Coolant and oil must be kept out of the joints above and below a motor's connector block, at about 90 °C with short spells at 105 °C. Each joint is 44.5 mm square with 4 mm corners and is pulled together by four M3 screws, 34.9 mm apart in a square about the centre; round the same centre, a metal land 38.2 mm across and 1.2 mm high meets the opposite face and stops the joint closing further. Every motor has two such joints, which makes 6,000 seals a year.

The land fixes the closed gap at 1.2 mm, so the seal's free thickness sets its squeeze. Sheet of 1.5 mm is pressed by 20%, enough to seal. Rubber keeps its volume, so the web widens by a quarter, about 0.6 mm at the middle of each side; what bulges past the outer edge does no harm. Nitrile stands oil and coolant at 90 °C and bears the short spells at 105 °C.

The outline follows the 44.5 mm square. The opening is 40 mm, 0.9 mm clear of the land all round. With an opening of 38.4 mm, only 0.1 mm clear, the swelling rubber fills the gap while the land is still 0.2 mm short of closing, so it can get trapped on the metal contact and hold the joint open. The 40 mm opening leaves 2.25 mm of web at the middle of each side, its narrowest place, which swells by only 0.3 mm each way. Holes of 3.4 mm pass the screws. All edges are square to the sheet, so a steel-rule die cuts the whole shape in one stroke, with no mould.

The model, in FreeCAD:

```python
"""Power gasket."""

import FreeCAD as App
import Part
from FreeCAD import Vector

POWER_SHELL = (44.5, 34.9, 38.1, 34.9, 3.7)
SHELL_CORNER_R = 4
GASKET_T = 1.5
GASKET_WEB = 2.25  # keeps the opening 0.9 clear of the land, as room for the rubber to swell
M3_HOLE = 3.4


def square_of(spacing):
    return [(x * spacing / 2, y * spacing / 2) for x, y in ((1, 1), (-1, 1), (-1, -1), (1, -1))]


shell = POWER_SHELL

side, spacing = shell[:2]
sheet = Part.makeBox(side, side, GASKET_T, Vector(-side / 2, -side / 2, 0))
corners = [e for e in sheet.Edges if e.BoundBox.ZLength > GASKET_T / 2]
sheet = sheet.makeFillet(SHELL_CORNER_R, corners)

opening = Part.makeCylinder(side / 2 - GASKET_WEB, GASKET_T + 2, Vector(0, 0, -1))
holes = [Part.makeCylinder(M3_HOLE / 2, GASKET_T + 2, Vector(x, y, -1)) for x, y in square_of(spacing)]
sheet = sheet.cut([opening] + holes)

result = sheet
Part.show(result)
```
